- Holds the shape of the short, flat top of a drone's tail and ties its skins to two cross pins.
- Datum: trailing edge, y negative forward; the section is symmetric about z 0.
- Skins: ASA, 0.9 mm, bonded to the part's edge. Inside them the chord is 155 mm and the greatest height 13.3 mm, near y −92; aft of y −52 the faces run straight to the trailing edge at a slope of 1 in 10.
- Pins: carbon tubes of 5 mm, through the part at y −115 and −58, z 0, bonded.
- Flat faces: two of the parts stand in the middle of the top, bonded face to face; one stands at each end, its outer face bonded to the printed knee where the tail turns down.
- Load: up to 45 N from one half of the tail to the other, through the pins.
- At the far end of the aircraft, so every gram counts.
- Four per aircraft, 800 a year.

Weight decides this one, because at the tail it has to be balanced at the nose. The load is small: if one pin took all 45 N on a 2 mm plate, it would press with 45 / (5 × 2) = 4.5 MPa. Plywood of 2 mm is enough, laser-cut and varnished, with the bond faces left bare.

The outline follows the skins' inside less a 0.1 mm bond line. I stop it 10 mm short of the trailing edge, where the section is only 2 mm high and the wood would splinter.

The pins pass 5.2 mm holes, which leave room for glue. The rear hole is the tighter one, with about 3 mm of wood above and below it.

Between the pins the middle of the section does little, so a slot of 36 × 6 mm takes wood out there. Nearly 8 mm remains between the slot and each hole.

The model, in FreeCAD:

```python
"""Tail top rib, drawn flat: x is the brief's y, y is its z, and the thickness lies about z 0."""

import FreeCAD as App
import Part
from FreeCAD import Vector

GLUE = 0.1
SEAM = 0.085  # half the bond line between two half shells
THIN_PLY = 2
TOP_CHORD = 155
TAIL_SLOPE_REAR = 0.1
TAIL_PIN_Y = (-115, -58)
TAIL_PIN_D = 5


def half_foil(cage, grow, rear=0.0):
    """Five Bezier points (y, z) from the nose, and the end of the straight that follows them, grown outward."""
    points = [Vector(y, z, 0) for y, z in (*cage, (0, 0))]
    normals = [Vector(a.y - b.y, b.x - a.x, 0).normalize() for a, b in zip(points, points[1:])]
    mitres = [(a + b) * (1 / (1 + a.dot(b))) for a, b in zip(normals[:1] + normals, normals)]
    moved = [(p.x + grow * m.x, p.y + grow * m.y + SEAM) for p, m in zip(points, mitres)]
    return [*moved, (rear, SEAM + (grow - rear * normals[-1].x) / normals[-1].y)]


def foil_edges(points):
    curve = Part.BezierCurve()
    curve.setPoles(points[:5])
    return [curve.toShape(), Part.makeLine(points[4], points[5])]


def closed_foil(foil):
    upper, lower = ([Vector(foil[0][0], 0, 0), *(Vector(y, side * z, 0) for y, z in foil[1:])] for side in (1, -1))
    return Part.Wire([*foil_edges(upper), Part.makeLine(upper[-1], lower[-1]), *reversed(foil_edges(lower))])


def tail_foil(chord, grow, rear=0.0):
    """Half of a symmetric section: at every chord 13.3 high inside the skins, 15 over them."""
    return half_foil([(-chord, 0), (-chord, 3.4), (-0.87 * chord, 7.6), *((y, -y * TAIL_SLOPE_REAR) for y in (-74, -52))], grow, rear)


def round_window(middle, d):
    return Part.Face(Part.Wire(Part.makeCircle(d / 2, middle)))


def rounded_window(middle, width, length, radius):
    x, y = width / 2 - radius, length / 2 - radius
    corners = [(x, y, 0), (-x, y, 90), (-x, -y, 180), (x, -y, 270)]
    arcs = [Part.makeCircle(radius, middle + Vector(cx, cy, 0), Vector(0, 0, 1), a, a + 90) for cx, cy, a in corners]
    edges = []
    for arc, following in zip(arcs, arcs[1:] + arcs[:1]):
        start = arc.valueAt(arc.LastParameter)
        end = following.valueAt(following.FirstParameter)
        edges += [arc, Part.makeLine(start, end)]
    return Part.Face(Part.Wire(edges))


def make_tail_top_rib():
    outline = Part.Face(closed_foil(tail_foil(TOP_CHORD, -GLUE, -10)))
    rib = outline.translated(Vector(0, 0, -THIN_PLY / 2)).extrude(Vector(0, 0, THIN_PLY))
    windows = [round_window(Vector(y, 0, 0), TAIL_PIN_D + 2 * GLUE) for y in TAIL_PIN_Y]
    windows.append(rounded_window(Vector(sum(TAIL_PIN_Y) / 2, 0, 0), 36, 6, 2.5))
    # the windows are cut from the middle plane to either side
    return rib.cut([w.extrude(Vector(0, 0, side * THIN_PLY / 2)) for w in windows for side in (1, -1)])


result = make_tail_top_rib()
Part.show(result)
```
